Design the tray that carries every other piece of a slide-in server power supply, 200,000 a year, 86.4 x 38.5 x 190.5 mm outside, but up to 41.1 mm high at the fan, since the bay's roof begins behind it (x from its left, y from its front, z from its underside). In front it takes half a 40 mm fan (centre x 24.4, z 21.1), a panel that stands back 6.5 mm to the right of x 54, on 2 mm rivets (right wall y 11.6, z 6.6 and 31.4; floor 49.3/5.6, 70/12) and half a grip, screwed at y -4.6, z 19.2, bringing 50 N 26.8 mm ahead. It also holds a flush 1 mm lid, turned down as a lip at y 6.5 and as a grille at the rear, by M3 screws (x 81.4, y 12.7, 99, 185; left wall y 45, 106, 167, z 33.2), a board 8 mm up (8.5/47, 73.5/66, 52.5/101.5, 8/179, 73.5/179), an M4 earth stud (50.5/18), wires along y 26, and a catch riveted to the right wall (y/z 53/21.7, 67.5/19.2) with 8 x 0.8 mm teeth from y 14, z 12.2 and 26.2.

One bent sheet gives floor, walls and an unbroken earth path, so I press it in a progressive die from 1 mm galvanised steel, thick enough for clinched standoffs and stud. The right wall ends in a 9 mm ledge, 1 mm below the top, so that the lid lies flush. The lid's screws there enter collars 2.1 mm long, with four threads.

The left wall turns in as two ears with the fan's left holes. Between them a lug 8.4 mm high runs straight on in the wall's plane for the grip. Its root lies 2.8 mm behind the front, so 50 N at 26.8 mm ahead gives 50 x 29.6 / 11.8 = 125 MPa, which soft steel bears.

The catch's slots are 9.5 x 1.8 mm, 0.5 mm clear above and below each tooth. Screws and rivets in the side walls and floor are countersunk, so that the tray slides. Two lances in the floor hold the wires. The rear lips stiffen the floor's edge but stop at 4.5 mm, leaving 3.5 mm for air under the board.

CAD program (CadQuery, mm):

```python
"""Base."""

import math
import cadquery as cq

W, L, H = 86.4, 190.5, 38.5
T, R = 1.0, 0.8  # sheet and inside radius; clinched standoffs need 1 mm, not 0.8
BEND = T + R
RELIEF = BEND + T  # from a flange's outer face to the end of its relief
STEP_X, STEP_Y = 54, 6.5  # the inlet face stands back from the fan face
MID = 19.2  # height of the handle, inlet and latch
LEDGE, LEDGE_FRONT, LEDGE_GAP = 9, 9.3, (39.5, 56)  # the right wall's top flange
LIP_H, LIP_GAP = 4.5, 14  # the floor's rear lips, which let air in under the board
TOP_SCREWS = [(W - 5, y) for y in (12.7, 99, 185)]
SIDE_SCREWS, SIDE_SCREW_Z = (45, 106, 167), 33.2
TAB_X = 49.3
TAB_Y = 5.6
WALL_RIVETS, WALL_RIVET_Y = (6.6, 31.4), 11.6
FLOOR_RIVETS = [(TAB_X, TAB_Y), (70, 12)]
M3, COLLAR = 3, 1.1  # tapped collars of four threads under the cover screws
SCREW_SEAT, RIVET_SEAT = (5.6, 4.2), (3.3, 2.1)  # countersink and hole
STUD_AT = (50.5, 18)
STUD_D = 4
HOOKS, HOOK_Y, HOOK_W, HOOK_L, HOOK_H = (9, 37), 26, 4, 6.5, 2.3  # lances in the floor that hold the lamp's wires
FAN_X = 24.4
FAN_Z = 21.1
FAN = 40
FAN_PITCH = 32
FAN_OPENING, FAN_HOLE, EAR_IN, EAR_OUT, EAR_GAP = 38, 4.4, 10, 3.6, 12
FAN_SCREWS = [(FAN_X + i * FAN_PITCH / 2, FAN_Z + k * FAN_PITCH / 2) for i in (-1, 1) for k in (-1, 1)]
FAN_TOP = FAN_Z + FAN / 2
LUG_Y = -4.6
LUG_H = 8.4
LEAF_T = 0.8
LEAF_RIVETS = [(53, MID + 2.5), (67.5, MID)]
TOOTH_Y = 14
TOOTH_L = 8
TOOTH_PITCH = 14
TOOTH_PLAY = 0.5
BOARD_SCREWS, STANDOFF_D = [(8.5, 47), (73.5, 66), (52.5, 101.5), (8, 179), (73.5, 179)], 4.2


def block(x0, x1, y0, y1, z0, z1):
    return cq.Workplane("XY", origin=(x0, y0, z0)).box(x1 - x0, y1 - y0, z1 - z0, centered=False)


def fan_opening():
    return (
        cq.Workplane("XZ")
        .moveTo(FAN_X, FAN_Z)
        .circle(FAN_OPENING / 2)
        .pushPoints(FAN_SCREWS)
        .circle(FAN_HOLE / 2)
        .extrude(-T)
    )


def hook(x0, y0, y1):
    """A lance bent up and over by 45 degrees."""
    setback = (R + T / 2) * math.tan(math.radians(22.5))
    a, b = math.sin(math.radians(45)), 1 - math.cos(math.radians(45))
    low_y, high_y, end = y0 - setback, y0 + HOOK_H + setback, y1 - 0.4 * HOOK_H
    return (
        cq.Workplane("YZ", origin=(x0, 0, 0))
        .moveTo(y0 - T, 0)
        .lineTo(low_y, 0)
        .tangentArcPoint((BEND * a, BEND * b))
        .lineTo(high_y - R * a, HOOK_H - R * b)
        .tangentArcPoint((R * a, R * b))
        .lineTo(end, HOOK_H)
        .lineTo(end, HOOK_H + T)
        .lineTo(high_y, HOOK_H + T)
        .tangentArcPoint((-BEND * a, -BEND * b))
        .lineTo(low_y + R * a, T + R * b)
        .tangentArcPoint((-R * a, -R * b))
        .lineTo(y0 - T, T)
        .close()
        .extrude(HOOK_W)
    )


ear, low, ledge = FAN_X - EAR_IN, T + 0.2, H - T - RELIEF

# floor, walls and ledge
base = (
    cq.Workplane("XZ")
    .moveTo(0, H)
    .lineTo(0, BEND)
    .tangentArcPoint((BEND, -BEND))
    .lineTo(W - BEND, 0)
    .tangentArcPoint((BEND, BEND))
    .lineTo(W, H - T - BEND)
    .tangentArcPoint((-BEND, BEND))
    .lineTo(W - LEDGE, H - T)
    .lineTo(W - LEDGE, H - 2 * T)
    .lineTo(W - BEND, H - 2 * T)
    .tangentArcPoint((R, -R))
    .lineTo(W - T, BEND)
    .tangentArcPoint((-R, -R))
    .lineTo(BEND, T)
    .tangentArcPoint((-R, R))
    .lineTo(T, H)
    .close()
    .extrude(-L)
)
base = base.cut(block(STEP_X, W, 0, STEP_Y, 0, H)).cut(block(0, RELIEF, 0, RELIEF, 0, H))

# the ledge ends behind the cover's lip, and is left standing beside the latch's root
for (y0, y1), (from_y, to_y) in (
    ((0, LEDGE_FRONT), (STEP_Y, LEDGE_FRONT - 1.2)),
    (LEDGE_GAP, (LEDGE_GAP[0] + 1.5, LEDGE_GAP[1] - 1.5)),
):
    base = base.cut(block(W - LEDGE, W, y0, y1, ledge, H))
    base = base.union(block(W - T, W, from_y, to_y, ledge, H - T))
base = base.cut(block(W - LEDGE, W, L - BEND - 0.2, L, H - T - BEND - 0.2, H))  # the grille comes down behind the ledge and its bend

# two ears for the fan, and between them the lug for the handle
ears = (
    cq.Workplane("XY")
    .moveTo(0, RELIEF)
    .lineTo(0, BEND)
    .tangentArcPoint((BEND, -BEND))
    .lineTo(ear, 0)
    .lineTo(ear, T)
    .lineTo(BEND, T)
    .tangentArcPoint((-R, R))
    .lineTo(T, RELIEF)
    .close()
    .extrude(FAN_TOP)
)
for outline in (
    [(0, RELIEF), (RELIEF, RELIEF), (RELIEF, low), (ear, low), (ear, MID - EAR_GAP / 2), (0, MID - EAR_GAP / 2)],
    [(0, MID + EAR_GAP / 2), (ear, MID + EAR_GAP / 2), (ear, FAN_TOP), (EAR_OUT, FAN_TOP), (EAR_OUT, H), (0, H)],
):
    base = base.union(ears.intersect(cq.Workplane("XZ").polyline(outline).close().extrude(-RELIEF)))
base = base.cut(fan_opening())
base = base.union(block(0, T, LUG_Y - LUG_H / 2, RELIEF, MID - LUG_H / 2, MID + LUG_H / 2))

# rear lips
base = base.cut(block(RELIEF, W - RELIEF, L - RELIEF, L, 0, T))
for x0, x1 in ((RELIEF + 1.2, (W - LIP_GAP) / 2), ((W + LIP_GAP) / 2, W - RELIEF - 1.2)):
    base = base.union(
        cq.Workplane("YZ", origin=(x0, 0, 0))
        .moveTo(L - RELIEF, 0)
        .lineTo(L - BEND, 0)
        .tangentArcPoint((BEND, BEND))
        .lineTo(L, LIP_H)
        .lineTo(L - T, LIP_H)
        .lineTo(L - T, BEND)
        .tangentArcPoint((-R, -R))
        .lineTo(L - RELIEF, T)
        .close()
        .extrude(x1 - x0)
    )

for x in HOOKS:
    x0, x1 = x - HOOK_W / 2, x + HOOK_W / 2
    y0, y1 = HOOK_Y - HOOK_L / 2, HOOK_Y + HOOK_L / 2
    base = base.cut(block(x0, x1, y0 - 0.6, y1, 0, T)).union(hook(x0, y0, y1))

# slots for the latch's teeth
base = base.cut(
    cq.Workplane("YZ", origin=(W, 0, 0))
    .center(TOOTH_Y + TOOTH_L / 2, MID)
    .rarray(1, TOOTH_PITCH, 1, 2)
    .rect(TOOTH_L + 3 * TOOTH_PLAY, LEAF_T + 2 * TOOTH_PLAY)
    .extrude(-T)
    .edges("|X")
    .fillet(0.4)
)

# standoffs and stud
base = base.cut(
    cq.Workplane("XY")
    .pushPoints(BOARD_SCREWS)
    .circle(STANDOFF_D / 2)
    .pushPoints([STUD_AT])
    .circle(STUD_D / 2)
    .extrude(T)
)

# countersunk screws in the left wall and lug, rivets in the right wall and floor
for plane, places, (sink, hole) in (
    (cq.Workplane("ZY"), [(SIDE_SCREW_Z, y) for y in SIDE_SCREWS] + [(MID, LUG_Y)], SCREW_SEAT),
    (cq.Workplane("YZ", origin=(W, 0, 0)), [(WALL_RIVET_Y, z) for z in WALL_RIVETS] + LEAF_RIVETS, RIVET_SEAT),
    (cq.Workplane("YX"), [(y, x) for x, y in FLOOR_RIVETS], RIVET_SEAT),
):
    base = base.copyWorkplane(plane).pushPoints(places).cskHole(hole, sink, 90, depth=T)

# collars under the ledge
collars = cq.Workplane("XY", origin=(0, 0, H - T)).pushPoints(TOP_SCREWS)
base = base.union(collars.circle((M3 + T) / 2).extrude(-(T + COLLAR)))
base = base.cut(
    cq.Workplane("XY", origin=(0, 0, H - T)).pushPoints(TOP_SCREWS).circle(M3 / 2).extrude(-(T + COLLAR))
)

result = base
```
